- An ankle cuff slides and turns on this pipe, which also houses the sensor that reads the slide.
- Distances are down from the knee axis, with the shank set 30 mm short of its longest and 40 mm over its shortest.
- Upper end: held in a sleeve of 12.1 mm bore that ends at 303, with a 2 mm cross pin at 292 pointing at the leg. A second pipe in the sleeve ends at 200 and can come 40 mm closer.
- The cuff's plain bush has a 12 mm bore and is 30 long. Its middle travels from 342 to 386.
- Sensor: 60 x 8 x 6.5 mm, centred at 384.7, with its face 4 mm from the pipe's axis towards the leg. Bush and cuff must pass over it. Its 3 mm lead comes down from above.
- Stop rings are held by 2 mm fore-and-aft pins at 321 and 419.5.
- The cuff pushes with up to 49 N fore and aft.
- Make five a year.

The sensor sets the wall. Its inner corners lie at the root of 4² + 2.5², or 4.7 mm from the axis. A 10 mm bore takes them; an 8 mm bore would not. So the tube is 12 mm outside with a 1 mm wall. The sensor's outer corners lie at 5.7 mm, just under the surface, and the bush passes over them.

The window is 8.1 x 65 mm, through the leg-side wall only. It holds the sensor's sides closely and leaves 5 mm of length for its wires.

The weakest section in bending is at the upper stop ring's pin, whose hole lies in the most stressed fibres: 49 N x 65 mm = 3.2 N m on 68 mm3, or 47 MPa. Aluminium 6061-T6 carries that easily.

The pipe is sawn from hard-anodised precision h9 tube, since the bush runs on its surface, and is 184 mm long, from 243 to 427. That stays clear of the upper pipe at the shortest setting and leaves metal below the last pin. The three pins pass 2 mm holes through both walls.

CAD program (CadQuery, mm):

```python
"""Lower pipe. The knee axis is at z = 0 and z runs up; distances down from it are written as positive and negated where a feature is placed; x is forward and y points to the leg."""

import cadquery as cq

SLIDE_UP, SLIDE_DOWN = 22, 22  # ankle slide
EDGE = 0.3
PIPE_D = 12
LOWER_WALL = 1
LOWER_PIPE = (243, 427)
COLLAR_AT = (141, 292)
RING_PIN = 2
RING_H = 12
ANKLE_TOP = 349
BUSH_L = 30
WEB = 2
POCKET_H = 8
CLOSER_T = 2.5
SLIDER_H = POCKET_H - 0.3
THIN_T = 1.5
POT_W = 8
LEVER_W = 4
WINDOW_W, WINDOW_L, WINDOW_R = POT_W + 0.1, 65, 2.5

POCKET_TOP = ANKLE_TOP + BUSH_L + WEB
CLOSER_AT = POCKET_TOP + POCKET_H
SLIDER_TOP = POCKET_TOP + (POCKET_H - SLIDER_H) / 2
LEVER_AT = SLIDER_TOP + THIN_T + LEVER_W / 2
POT_AT = LEVER_AT + (SLIDE_DOWN - SLIDE_UP) / 2
RING_AT = (ANKLE_TOP - SLIDE_UP - RING_H / 2, CLOSER_AT + CLOSER_T + SLIDE_DOWN + RING_H / 2)


def pipe(d, wall, ends):
    return (
        cq.Workplane("XY")
        .workplane(offset=-ends[1])
        .circle(d / 2)
        .circle(d / 2 - wall)
        .extrude(ends[1] - ends[0])
        .edges("%CIRCLE")
        .chamfer(EDGE)
    )


# the potentiometer's window
window = (
    cq.Workplane("XY")
    .box(WINDOW_W, PIPE_D, WINDOW_L, centered=(True, False, True))
    .edges("|Y")
    .fillet(WINDOW_R)
    .translate((0, 0, -POT_AT))
)

ring_holes = (
    cq.Workplane("YZ")
    .pushPoints([(0, -far) for far in RING_AT])
    .circle(RING_PIN / 2)
    .extrude(PIPE_D, both=True)
)
collar_hole = (
    cq.Workplane("XZ")
    .center(0, -COLLAR_AT[1])
    .circle(RING_PIN / 2)
    .extrude(PIPE_D, both=True)
)

result = pipe(PIPE_D, LOWER_WALL, LOWER_PIPE).cut(window).cut(ring_holes).cut(collar_hole)
```
